- Side cover round one finger of a gripper, between two front panels.
- Datum: gripper axis, rear face Z 0; the finger faces +X.
- Finger: 8.6 mm wide, pivot at X 19.9, Z 75.5; swings out 53 degrees from parallel to the axis. Its guard is 9.8 mm wide.
- Frame: front face at Z 89, with two 1.5 mm holes at X 21, Y ±12.2.
- Palm, fitted last: underside at Z 90, rim from Z 88.2, inner radius 27.6 mm.
- Soft ring behind: 27.1 mm bore radius, top at Z 50.5; the cover's outside starts at Z 48.3, radius 30 mm.
- Front panels, fitted first: tongues reach 1.2 mm under both long edges and need holding down.
- The cover goes on from the side, with the finger off.
- Handling loads only; indoors; 3,000 a year.

Everything round this cover can help to hold it, so it has no screws of its own. Two 1.6 mm pegs press into the frame's 1.5 mm holes. Tabs 1 mm thick lie under the palm, lips stand inside the palm's rim, and two ribs end in hooks inside the soft ring.

Pegs and hooks all point rearward and engage less than 1.6 mm. The cover moves in from the side, then back by that distance.

It is moulded in PC-ABS with a 1.6 mm wall. The slot is 11 mm wide at its closed end, Z 63.5, which leaves 0.6 mm beside the guard, and it widens forward with the draft. It is open at the front so that the finger can swing out. Walls round the slot stiffen its edges, and a shallow trough bevels them outside. The long edges overlap the panels' tongues and keep them down.

CAD program (CadQuery, mm):

```python
"""Slot cover."""

import math
import cadquery as cq

LEAD_IN = 0.3
BODY_R = 30
WALL = 1.6
SEAM = 0.1
DRAFT, SHUT_OFF = 0.6, 3  # of walls, and of faces where the mould's halves shut on each other
PALM_Z, PALM_T = 92, 2
HEAD_Z, HEAD_TAPER = 48.3, 1.15
PANEL_TOP = 88.2
PANEL_HALF = (17.9, 15.6)  # at the joint ring, at the palm
HOOK_Y, HOOK_Z, LIP_Z = 3, 49.2, (87, 89.5)
SLOT_HALF, SLOT_Z, NOTCH_X, SLOT_WALL_X = 5.5, 63.5, 21, 23.8
TROUGH_X, TROUGH_ANGLE, RAMP_X, RAMP_ANGLE = 27.2, 37, 27.7, 9.5
PEG_D = 1.6
PEG_L = 1.5
COVER_PEGS = ((21, 12.2), (21, -12.2))
COVER_TAB = (19.6, 9.5, 13.6)
RING_BORE_R = 27.2
RING_SPIGOT = 2.2
FRAME_TOP = 89


def tan(degrees):
    return math.tan(math.radians(degrees))


def turned(*profile):
    """A body of revolution about Z from (radius, Z) corners."""
    return cq.Workplane("XZ").polyline(profile).close().revolve(360, (0, 0, 0), (0, 1, 0))


def prism(plane, half, *corners):
    """A polygon on a plane, extruded to both sides."""
    return cq.Workplane(plane).polyline(corners).close().extrude(half, both=True)


def drafted(x, z, length, width, height):
    """A block that stands on (x, 0, z) and widens upwards by the draft."""
    grow = 2 * height * tan(DRAFT)
    return (
        cq.Workplane("XY", origin=(x, 0, z))
        .rect(length, width)
        .workplane(offset=height)
        .rect(length + grow, width + grow)
        .loft(ruled=True)
    )


def peg():
    """A moulded peg that points down from Z = 0, and is pressed into a drilled hole of the head frame."""
    r = PEG_D / 2
    return turned((0, 0.3), (r, 0.3), (r, LEAD_IN - PEG_L), (r - LEAD_IN, -PEG_L), (0, -PEG_L))


def head_r(z):
    return BODY_R - (z - HEAD_Z) * tan(HEAD_TAPER)


def head_cone(inset, z0, z1):
    cone = turned((0, z0), (head_r(z0) - inset, z0), (head_r(z1) - inset, z1), (0, z1))
    return cone.rotate((0, 0, 0), (0, 0, 1), 180)


def head_room():
    """The room inside the head cover, less the walls round the finger slot."""
    z0, z1 = SLOT_Z - 5, PALM_Z + 1
    well = drafted(BODY_R - 2, SLOT_Z - WALL, 12, 2 * (SLOT_HALF + WALL), PALM_Z - SLOT_Z + WALL).intersect(
        prism(
            "XZ", 12,
            (SLOT_WALL_X + (PANEL_TOP - z0) * tan(SHUT_OFF), z0),
            (BODY_R + 10, z0),
            (BODY_R + 10, z1),
            (SLOT_WALL_X + (PANEL_TOP - z1) * tan(SHUT_OFF), z1),
        )
    )
    ramp = prism(
        "XZ", SLOT_HALF + 1.2, (RAMP_X - 1.3, SLOT_Z), (BODY_R - 1.3, HEAD_Z + 1.5), (BODY_R, SLOT_Z)
    ).intersect(cq.Workplane("XY", origin=(0, 0, HEAD_Z + RING_SPIGOT + 0.3)).circle(40).extrude(20))
    return head_cone(WALL, HEAD_Z - 1, PALM_Z - PALM_T).cut(well).cut(ramp)


def panel_field(z0=HEAD_Z - 1, z1=PANEL_TOP):
    """The field between two slot covers, facing +X."""
    def half(z):
        return PANEL_HALF[0] + (PANEL_HALF[1] - PANEL_HALF[0]) * (z - HEAD_Z) / (PANEL_TOP - HEAD_Z)

    field = prism("YZ", 8, (-half(z0), z0), (half(z0), z0), (half(z1), z1), (-half(z1), z1))
    return field.translate((26, 0, 0))


def finger_slot():
    """The slot on +X, and the shallow trough that bevels its edges and runs out behind it."""
    height = PALM_Z - SLOT_Z
    slot = drafted(NOTCH_X + height * tan(DRAFT) + 6, SLOT_Z, 12, 2 * SLOT_HALF, height)
    rise = tan(TROUGH_ANGLE)
    outline = cq.Wire.makePolygon(
        [
            cq.Vector(TROUGH_X - rise, 1 - SLOT_HALF, SLOT_Z),
            cq.Vector(TROUGH_X + 5 * rise, -5 - SLOT_HALF, SLOT_Z),
            cq.Vector(TROUGH_X + 5 * rise, SLOT_HALF + 5, SLOT_Z),
            cq.Vector(TROUGH_X - rise, SLOT_HALF - 1, SLOT_Z),
        ],
        close=True,
    )
    lean = cq.Vector(-30 * tan(HEAD_TAPER), 0, 30)
    trough = cq.Workplane(obj=cq.Solid.extrudeLinear(outline.translate(lean * -1), [], lean * 2)).intersect(
        prism(
            "XZ", 12,
            (RAMP_X + 15 * tan(RAMP_ANGLE), SLOT_Z - 15),
            (33, SLOT_Z - 15),
            (33, SLOT_Z + 29),
            (RAMP_X - 29 * tan(RAMP_ANGLE), SLOT_Z + 29),
        )
    )
    return slot, trough


def cover_tabs():
    """Two tabs of a slot cover, which the palm holds down on the head frame."""
    x, y0, y1 = COVER_TAB
    height = PALM_Z - PALM_T - FRAME_TOP
    base = cq.Workplane("XY", origin=(0, 0, FRAME_TOP))
    return (
        base.pushPoints([(x + 5, side * (y0 + y1) / 2) for side in (1, -1)])
        .rect(10, y1 - y0)
        .extrude(height)
        .intersect(base.circle(head_r(LIP_Z[1]) - WALL - 0.5).extrude(height))
    )


toe, lip_r, bridge = RING_BORE_R - 0.2, head_r(LIP_Z[1]) - WALL - SEAM, HEAD_Z + RING_SPIGOT + 0.1

# they stand inside the palm's rim
lips = (
    turned(
        (lip_r - 1, LIP_Z[0]),
        (lip_r + 0.6, LIP_Z[0] - 1),
        (lip_r + 0.6, PANEL_TOP - SEAM),
        (lip_r, PANEL_TOP - SEAM),
        (lip_r, LIP_Z[1] - LEAD_IN),
        (lip_r - LEAD_IN, LIP_Z[1]),
        (lip_r - 1, LIP_Z[1]),
    )
    .intersect(cq.Workplane("XY", origin=(BODY_R, 0, 0)).box(20, 23, 200))
    .cut(cq.Workplane("XY", origin=(BODY_R, 0, 0)).box(20, 2 * (SLOT_HALF + WALL) + 0.8, 200))
)

# it ends in a hook inside the joint ring
rib = drafted(toe + 0.25, HOOK_Z, 2.3, 0.9, SLOT_Z - 1 - HOOK_Z).cut(
    prism(
        "XZ", 2,
        (toe - LEAD_IN, HOOK_Z),
        (toe, HOOK_Z + LEAD_IN),
        (toe, bridge),
        (BODY_R, bridge),
        (BODY_R, HOOK_Z),
    )
)

cover = (
    head_cone(0, HEAD_Z, PALM_Z)
    .intersect(cq.Workplane("XY", origin=(BODY_R, 0, PANEL_TOP - SEAM)).rect(16, 28).extrude(-50))
    .cut(head_room())
)
for angle in (-60, 60):
    cover = cover.cut(panel_field().rotate((0, 0, 0), (0, 0, 1), angle))
cover = (
    cover.union(lips)
    .union(rib.translate((0, HOOK_Y, 0)))
    .union(rib.translate((0, -HOOK_Y, 0)))
    .union(cover_tabs())
)
for x, y in COVER_PEGS:
    cover = cover.union(peg().translate((x, y, FRAME_TOP)))
for opening in finger_slot():
    cover = cover.cut(opening)

result = cover
```
